We need a cover for the magnets in the edges of a toy building tile, 640,000 a year. The magnet is a rod of 3.5 x 10 mm, magnetised across. It must turn and shift freely, and pull on its neighbour in the next tile through your part with as little as possible between them.

Take the axis of the tile's rounded edge as datum. The edge has a radius of 2.5 mm, and your part completes it. The tile's core is 3.5 mm thick down to 2.25 mm behind the axis. From there it is 2.2 mm thick, with free room down to 4.7 mm behind. The magnet lies in a pocket in the thick part, 10.4 mm long and open towards the edge, whose floor is 1.55 mm behind the axis. At each end of the pocket stands a cheek 1.3 mm thick, which reaches 2.34 mm in front of the axis. Two outer shells close over the core afterwards. They leave a gap 13.2 mm long, which ends 2.8 mm behind the axis; beyond that their inner faces are 2.6 mm apart.

Children drop and pry at these tiles. The magnet must never get out.

The pull falls quickly with distance, so the cover has to be thin, and it must not draw the magnet itself. That points to 304 stainless strip of 0.15 mm: two tiles that touch have only 0.3 mm of metal between their rods.

The section is a clip with a round nose of 2.5 mm outside radius. Inside, the radius is 2.35 mm against the rod's 1.75, so the rod can roll towards its neighbour. The two legs step in behind the thick part of the core, with 0.3 mm of room so that they click home in spite of tolerances. The step catches 0.65 mm a side. The tails run on to 4.5 mm behind the axis and so lie 1.7 mm under the closed shells, which stop them from spreading.

At 13 mm long the clip fills the gap with 0.1 mm at each end. Its own ends are open; there the core's cheeks keep the rod in. It is a plain rectangle when flat, so it can be sheared from slit strip without scrap and formed on a multi-slide. The bends have an inside radius of 0.25 mm.

The model, in CadQuery:

```python
"""Magnet cap. A round-nosed clip; its legs step in behind the core's ridge and their tails lie under the shells."""

import cadquery as cq

TILE_THICK = 5
NOSE = TILE_THICK / 2
CAP_LENGTH, CAP_SHEET, CAP_BACK = 13, 0.15, 2.7
CAP_TAIL, CAP_TAIL_GAP, CAP_BEND = 4.5, 2.2, 0.25

leg, hook, tail = NOSE - CAP_SHEET / 2, CAP_SHEET / 2 - CAP_BACK, (CAP_TAIL_GAP + CAP_SHEET) / 2


def clip_body(offset):
    """The solid within the clip's centre line, grown by offset."""
    x, z_leg, z_tail = hook - offset, leg + offset, tail + offset
    bend = CAP_BEND + CAP_SHEET / 2

    def corners(z):
        return lambda e: abs(e.Center().x - x) < 1e-3 and abs(abs(e.Center().z) - z) < 1e-3

    return (
        cq.Workplane("XZ")
        .workplane(offset=-CAP_LENGTH / 2)
        .moveTo(-CAP_TAIL, -z_tail)
        .lineTo(x, -z_tail)
        .lineTo(x, -z_leg)
        .lineTo(0, -z_leg)
        .threePointArc((z_leg, 0), (0, z_leg))
        .lineTo(x, z_leg)
        .lineTo(x, z_tail)
        .lineTo(-CAP_TAIL, z_tail)
        .close()
        .extrude(CAP_LENGTH)
        .edges("|Y")
        .filter(corners(z_tail))
        .fillet(bend - offset)
        .edges("|Y")
        .filter(corners(z_leg))
        .fillet(bend + offset)
    )


cap = clip_body(CAP_SHEET / 2).cut(clip_body(-CAP_SHEET / 2))

result = cap
```
